- Joins the clear acrylic body of a pepper mill to the top that turns on it, and should look like polished metal.
- Heights are from the body's shoulder, which is 42 across.
- Body: neck 38.8 across at the root and 38.6 at its end, 5.5 high, bore 34. The joint is permanent.
- Turning top, also acrylic: spigot 39.6 across, hollow to 35.1, its end at 7.5. The top's lower edge is 44.6 across, at 11.5, and must not rub.
- Grinding presses the spigot down with up to 100 N while it turns by hand.
- Corns are poured through, so the 34 bore must stay open.
- Pepper dust, oily fingers, damp cloths; food contact inside.
- 60,000 a year.

ABS suits this piece because it moulds easily and takes chrome plating well. The wall is not even: it is 1.6 mm at the foot, 2.3 just under the ledge and 1.1 at the lip, so a sink mark outside the ledge could show in the chrome. The mould is therefore to be gated on the ledge's inner edge, so that the thick part stays under pressure as it sets, and the gate trimmed flush with the bore. The first mouldings are to be checked for sink there before any are plated. The bore is masked, since adhesive and the turning spigot both need bare plastic.

The socket is 39.1 mm across, which leaves 0.15 mm all round for adhesive. It is 5.8 deep, 0.3 more than the neck, so the collar seats on the body's shoulder and not on the neck's end.

A ledge at 7.5 mm carries the spigot. It reaches in to the 34 mm bore and no further. After the edge radii the contact is about 183 mm², so 100 N gives 0.55 MPa. Above it, a 40 mm journal gives the spigot 0.4 mm of play on the diameter.

The collar ends at 11 mm, 0.5 below the top's edge. Outside, the band widens from 42.3 to 44.2 mm and then steps in to 42.2 under the top. The lower edge and the step are rounded for plating; the band's widest edge stays sharp, as the mould parts there.

CAD program (CadQuery, mm):

```python
"""Collar."""

import math
import cadquery as cq

DRAFT = 1
PLAY = 0.3  # in moulded fits
ROOT_R = 0.3  # in the small corners of neck, collar and spigot
NECK_D, NECK_H = 38.8, 5.5  # inside the collar
BORE_D = 34
BAND_LOW_D, BAND_D, BAND_H, STEP_D, COLLAR_H = 42.3, 44.2, 8.7, 42.2, 11
JOURNAL_D = 40
GLUE_GAP = 0.3
THRUST_Z = 7.5  # the ledge in the collar on which the top turns


def lean(height, angle=DRAFT):
    """How far a drafted wall leans over its height."""
    return height * math.tan(math.radians(angle))


def round_corners(sketch, radius, *points):
    """Fillet the sketch's vertices nearest to these points."""
    for p in points:
        sketch.reset().vertices(cq.selectors.NearestToPointSelector((*p, 0))).fillet(radius)
    sketch.reset()


socket, socket_h = (NECK_D + GLUE_GAP) / 2, NECK_H + PLAY
step_top, ledge_root = (STEP_D / 2 - lean(COLLAR_H - BAND_H), COLLAR_H), (JOURNAL_D / 2 - lean(COLLAR_H - THRUST_Z), THRUST_Z)

section = cq.Sketch().polygon([
    (socket, 0), (BAND_LOW_D / 2, 0), (BAND_D / 2, BAND_H), (STEP_D / 2, BAND_H + 0.3), step_top, (JOURNAL_D / 2, COLLAR_H),
    ledge_root, (BORE_D / 2, THRUST_Z), (BORE_D / 2, socket_h), (socket - lean(socket_h), socket_h), (socket, 0),
])
round_corners(section, 0.5, step_top, (STEP_D / 2, BAND_H + 0.3), (BAND_LOW_D / 2, 0))
round_corners(section, ROOT_R, (socket, 0), (socket - lean(socket_h), socket_h), (JOURNAL_D / 2, COLLAR_H), ledge_root, (BORE_D / 2, THRUST_Z))

collar = cq.Workplane("XZ").placeSketch(section).revolve(360, (0, 0, 0), (0, 1, 0))

result = collar
```
